Our drone's fuselage needs a removable top, lifted off at each battery change. 30 a year.

Datum is the nose tip, y aft, z up. The hull's rim climbs at 10 degrees from the nose to the wing's leading edge at y = 560, z = 99; from there the top follows the wing's upper surface back to a firewall at y = 891. The rim is 396 mm wide at y = 250 and 466 mm at y = 570; the firewall is 198 mm wide. A foam seal on the hull needs a 0.8 mm gap. It ends at the wing, where a strip 2 mm high, bonded to the wing, runs 1.5 mm outside the top's edge and shields it from the airflow.

Underneath are a terminal box, 380 mm wide with its top at z = 140, at y = 407 to 497, and a fuel tank, 382 mm wide and arched to z = 232 at y = 545 to 640. The tank begins at y = 500, 396 mm wide, and tapers aft to 302 mm wide and z = 200 at y = 750, and to 226 mm wide and z = 163 at its end, y = 825. M4 threads wait in tabs 17 mm above the rim, 178 and 350 mm along it on both sides, and on the centre line at y = 864.

At 31 m/s suction may reach 590 Pa. It must keep rain out.

It comes off often and covers a large area, so it should be one light shell without inner frames. I form it over a single tool from 3 mm polycarbonate, which stretches to about one and a half times its area and so leaves a wall of some 2 mm. The sides lean in by at least 2 degrees, so the shell releases from the tool and lifts freely off the aircraft.

The crown reaches 240 mm above the nose tip, which leaves about 5 mm between the inside and the tank. From there the shell narrows towards the firewall and ends open just ahead of it.

The lower edge is routed after forming. It keeps 0.8 mm from the hull, the gap that the seal is made for, and as much from the wing.

Behind the hull's seal, the bare shell would let rain in through the gap along the wing, and at the firewall through a slit, 2 mm wide at the lower corners and 6 mm at the crown. So I ask the wing's designer for a soft closed-cell foam tape, 6 mm wide and 1.5 mm thick, on the wing under the edge, from the end of the hull's seal to the trailing edge. It lies against the wing's strip and reaches 2.5 mm inside the shell's 2 mm edge, which squeezes it to 0.8 mm. Round the outside of the rear end I stick a strip of EPDM rubber, which polycarbonate tolerates, 30 mm wide and 1 mm thick, with half its width on the shell and the other half lapping over the firewall's edge. It goes on slightly stretched, so that the free half draws in, and it lifts off with the shell.

Suction on some 0.33 m2 is about 200 N. It acts near y = 460, so the rear screw takes about a third of it, 65 N, and the four at the sides some 34 N each. The squeezed tape pushes up too: under 2 mm of edge, some 740 mm long, soft foam at about 0.05 N/mm2 gives 74 N. Three quarters of that falls on the rear screw, which so holds about 120 N in all, and the four at the sides some 38 N each. The hull's seal, under some 1320 mm of edge, adds up to 130 N at the same pressure. Nearly all of that falls on the four at the sides, which makes up to 70 N each. Their holes are 5 mm for M4, which takes up small errors between sheet and tabs.

CAD program (CadQuery, mm):

```python
"""Cover, in the aircraft's frame: the nose tip, the brief's datum, is at y = -560, z = 357."""

import math
import cadquery as cq

NOSE_Y = -560
NOSE_Z = 357
TAIL_Y = 330
SEAM_SLOPE, COVER_SLOPE, SEAM_GAP = 10, 4, 0.8
SHELL = 2
COVER_ROWS = [(0, 14, 6, 2.3), (4, 38, 14, 2.3), (14, 67, 26, 2.3), (35, 99, 43, 2.3), (70, 128, 64, 2.4), (125, 157, 95, 2.5),
              (250, 199, 148, 2.8), (370, 224, 175, 3), (480, 235, 192, 3.1), (570, 235, 200, 3.15), (660, 219, 193, 3.2),
              (750, 181, 160, 2.9), (830, 137, 116, 2.7), (892, 104, 74, 2.4), (915, 92, 58, 2.3)]
COVER_L = 892
DRAFT = 2
WING_Z = 456
INCIDENCE = 4
CHORD, ROOT_THICK = 330, 50
CAMBER, CAMBER_AT, EDGE = 0.02, 0.4, 1.1  # the section, and half the trailing edge
LATCH_STATIONS = (178, 350)
LATCH_RISE = 17
REAR_LATCH_Y = 304
DOWN = (0, 0, -1)

WING = cq.Location((0, 0, WING_Z), (1, 0, 0), -INCIDENCE)
SEAM = cq.Location((0, NOSE_Y, NOSE_Z), (1, 0, 0), SEAM_SLOPE)
COVER = cq.Location((0, NOSE_Y, NOSE_Z), (1, 0, 0), COVER_SLOPE)


def spot(place, *point):
    """A point of a placed piece, in the aircraft's frame."""
    return (place * cq.Location(cq.Vector(*point))).toTuple()[0]


def even(rows, count):
    """Rows at even steps, on curves that pass through the given ones and never overshoot them."""
    steps = [math.hypot(b[0] - a[0], max(abs(v - u) for u, v in zip(a[1:3], b[1:3]))) for a, b in zip(rows, rows[1:])]
    rates = [[(v - u) / h for u, v in zip(a, b)] for a, b, h in zip(rows, rows[1:], steps)]
    slopes = [rates[0], *([2 * p * q / (p + q) if p * q > 0 else 0 for p, q in zip(a, b)] for a, b in zip(rates, rates[1:])), rates[-1]]
    out = []
    for i in range(count):
        s, k = i * sum(steps) / (count - 1), 0
        while k < len(steps) - 1 and s > steps[k]:
            s, k = s - steps[k], k + 1
        t, h = s / steps[k], steps[k]
        out.append([(1 + 2 * t) * (1 - t) ** 2 * a + t * (1 - t) ** 2 * h * p + t * t * (3 - 2 * t) * b + t * t * (t - 1) * h * q
                    for a, b, p, q in zip(rows[k], rows[k + 1], slopes[k], slopes[k + 1])])
    return out


def arch(y, half, high, power, lean=0.0, skirt=0.0):
    """A half section across y that stands on z = 0 and leans in by the slope lean; its sides run on down by skirt."""
    turns = [k * math.pi / 400 for k in range(401)]
    rise = [math.sin(t) ** (2 / power) if 0 < k < 400 else 0 for k, t in enumerate(turns)]
    lean = min(lean * high, 0.6 * half)
    fine = [cq.Vector((half - lean * r) * math.copysign(abs(math.cos(t)) ** (2 / power), math.cos(t)), y, high * r) for t, r in zip(turns, rise)]
    run = [0]
    for a, b in zip(fine, fine[1:]):
        run.append(run[-1] + (b - a).Length)
    points = [fine[0]]
    for k in range(1, 12):
        s = run[-1] * k / 12
        i = sum(r <= s for r in run) - 1
        points.append(fine[i] + (fine[i + 1] - fine[i]) * ((s - run[i]) / (run[i + 1] - run[i])))
    points.append(fine[-1])
    ends = [cq.Vector(-lean, 0, sign * high).normalized() * (run[-1] / 12) for sign in (1, -1)]
    feet = [cq.Vector(sign * (half + skirt * lean / high), y, -skirt) for sign in (-1, 1) if skirt]
    corners = [fine[-1], *feet, fine[0]]
    top = cq.Edge.makeSpline(points, tangents=ends, parameters=list(range(13)), scale=False)
    return cq.Wire.assembleEdges([top, *(cq.Edge.makeLine(a, b) for a, b in zip(corners, corners[1:]))])


def half_body(rows, wall=0.0):
    """A smooth half body along y over z = 0; with a wall, the room inside it, which runs on past the rim."""
    rows, sections = even(rows, 30), []
    for k, (y, half, high, power) in enumerate(rows):
        run, spread, climb = (v - u for u, v in zip(rows[max(k - 1, 0)][:3], rows[min(k + 1, len(rows) - 1)][:3]))
        flare = math.hypot(run, spread)
        shift = wall * spread / flare
        half += (shift * spread - wall * flare) / run
        high += (shift * climb - wall * math.hypot(run, climb)) / run
        shoulder = 2 ** (-1 / power)  # the room is a little fuller, which keeps the wall even at the shoulders
        power += wall * (math.sqrt(2) - 1 / shoulder) * power ** 2 * math.hypot(half, high) / (2 * math.log(2) * half * high)
        sections.append(arch(y + shift, half, high, power, math.tan(math.radians(DRAFT)) * min(flare / run, 4), 2 * wall))
    return cq.Solid.makeLoft(sections)


def foil(chord, thick, camber, side, inset=0.0):
    """Points (y, z) along the upper (side 1) or lower (-1) face of an aerofoil, inset from its outside."""
    def point(u):
        bow = (2 * CAMBER_AT * u - u * u) / CAMBER_AT ** 2 if u < CAMBER_AT else (1 - u) * (1 + u - 2 * CAMBER_AT) / (1 - CAMBER_AT) ** 2
        half = 5 * (0.2969 * math.sqrt(u) - 0.126 * u - 0.3516 * u ** 2 + 0.2843 * u ** 3 - 0.1036 * u ** 4)  # NACA four-digit section
        return cq.Vector(u * chord, camber * chord * bow + side * (thick * half + EDGE * u), 0)

    points = [(inset, 0)]
    for k in range(1, 16):
        u = 1 - math.cos(k * math.pi / 32)
        along = (point(u + 1e-5) - point(u - 1e-5)).normalized()
        points.append((point(u).x + side * inset * along.y, point(u).y - side * inset * along.x))
    return [*points, (chord, side * (EDGE - inset))]


def rim_line(side):
    """The rim (y, z) of the cover (side 1) or the hull (-1) where it follows the wing."""
    return [spot(WING, 0, y, z)[1:] for y, z in foil(CHORD, ROOT_THICK, CAMBER, side, -SEAM_GAP)]


def beyond_rim(side):
    line, ahead, far = rim_line(side), NOSE_Y - 20, WING_Z - side * 400
    seam = [(y, NOSE_Z + side * SEAM_GAP / 2 + (y - NOSE_Y) * math.tan(math.radians(SEAM_SLOPE))) for y in (ahead, line[0][0] - 0.5)]
    return (
        cq.Workplane("YZ", origin=(-300, 0, 0))
        .spline(line, parameters=list(range(len(line))))
        .lineTo(TAIL_Y + 60, line[-1][1])
        .lineTo(TAIL_Y + 60, far)
        .lineTo(ahead, far)
        .lineTo(*seam[0])
        .lineTo(*seam[1])
        .close()
        .extrude(600)
    )


body = half_body(COVER_ROWS).moved(COVER)
room = half_body(COVER_ROWS, SHELL).moved(COVER)
outside = max(body.Faces(), key=lambda face: face.Area())


def on_cover(start, along):
    """The plane on the cover's outside that a ray meets, with its normal pointing out."""
    start = cq.Vector(*start)
    ray = cq.Edge.makeLine(start, start + cq.Vector(*along) * 600)
    point = min((v.Center() for v in ray.intersect(body).Vertices()), key=lambda p: (p - start).Length)
    return cq.Plane(origin=point, normal=outside.normalAt(point))


LATCHES = [
    *(on_cover(spot(SEAM, side * 300, station, LATCH_RISE), (-side, 0, 0)) for side in (1, -1) for station in LATCH_STATIONS),
    on_cover((0, REAR_LATCH_Y, 700), DOWN),
]

# A rubber strip, stuck round the outside of this end, laps over the firewall's edge
tail = cq.Workplane(cq.Plane(COVER)).center(0, COVER_L).box(600, 100, 600, centered=(True, False, True))

cover = cq.Workplane(obj=body).cut(tail).cut(cq.Workplane(obj=room)).cut(beyond_rim(1))
for latch in LATCHES:
    cover = cover.cut(cq.Workplane(latch).workplane(offset=1).circle(5 / 2).extrude(-(SHELL + 4)))

result = cover
```
